The rear platform of a ride-on pallet truck needs a soft edge that touches a wall or a shin before any steel does.

It lies on the platform's floor plate. Take the datum midway between the centres of the floor's two rear corners, which are at y = ±140 mm; x points rearward. About those centres the floor has a radius of 256 mm, the steel skirt below it 250, and the rider's mat 170. The floor's wide part, 396 mm to each side, starts at x = −125 with square corners.

Side plates stand on the floor, welded to it, with their outer faces at y = ±362 and end at x = −18. A backrest hangs 21 mm above the floor, and covers hang 23 above it; ahead of x = −128 the covers come down past the floor. The truck may be 900 mm wide. Expect daily scuffs, shoes and cleaning water. 200 a year.

Soft, tough against scuffing and untroubled by water: EPDM. At this volume a mould doesn't pay, and the shape is flat, so it is cut from 20 mm sheet in one piece. That thickness fits under the backrest with 1 mm to spare.

The outer edge follows the corners at R262, so the rubber stands 6 mm beyond the floor and 12 beyond the skirt. The inner edge at R172 leaves 2 mm to the mat. Together they make a band 90 mm wide, with plenty of area to bond to the floor.

Toward the front the side plates are in the way. There the band steps outward and runs on as a strip 39 mm wide, 1 mm off the plates' faces and 2 mm behind their ends, up to the start of the wide floor. That leaves no room for a weld bead: a fillet with 4 mm legs on a plate's outer face would hold the strip's edge off the floor. So the frame's designer is asked to weld the plates to the floor on their inner faces only, stopping 5 mm short of their rear ends. The free corners are rounded to R8, so that they don't lift so easily. At the front, though, the strip ends flush with the floor, and the R8 leaves a square corner of the floor 0.2 mm bare: a leg that slides along the truck's side can meet steel first. The covers, 3 mm ahead, keep the strip from reaching further, so the frame's designer is also asked to round the floor's two front corners to R10 before the rim is bonded on. Across the corner the rubber then stands 5 mm beyond the steel. Overall width is 804 mm.

CAD program (CadQuery, mm):

```python
"""Bumper rim, its underside on z = 0. x = 0 lies 920 mm ahead of the brief's datum."""

import cadquery as cq

FRAME_Y = 356
SIDE_T = 6
BUMPER_X, BUMPER_START, BUMPER_Y, BUMPER_R = 920, 795, 140, 250  # the corners' centres, and the skirt's radius
RIM_T = 20
RIM_OUT = 12
RIM_W = 90
GUARD = [(338, 135, 32), (338, 938, 32), (540, 952, 70), (700, 1098, 120), (902, 1098, 45), (902, 203, 32), (788, 203, 14), (775, 66, 36), (415, 66, 60)]


def stern(radius):
    """A plate from the bumper's start, its two rear corners rounded to follow the bumper at this radius."""
    return (
        cq.Workplane("XY", origin=(BUMPER_START, 0, 0))
        .box(BUMPER_X + radius - BUMPER_START, 2 * (BUMPER_Y + radius), RIM_T, centered=(False, True, False))
        .edges("|Z and >X")
        .fillet(radius)
    )


outer, inner = BUMPER_R + RIM_OUT, BUMPER_R + RIM_OUT - RIM_W
wall = FRAME_Y + SIDE_T + 1
end = GUARD[5][0] + 2

# the narrow front ends pass outside the frame's walls
front = cq.Workplane("XY", origin=(BUMPER_START, 0, 0)).box(
    end - BUMPER_START, 2 * wall, RIM_T, centered=(False, True, False)
)
rim = stern(outer).edges("|Z and <X").fillet(8).cut(stern(inner)).cut(front)

# the inner corners where the rim widens
corner_y = BUMPER_Y + inner
rim = rim.edges(
    cq.selectors.BoxSelector((end - 1, -corner_y - 1, 0), (end + 1, corner_y + 1, RIM_T))
).fillet(8)

result = rim
```
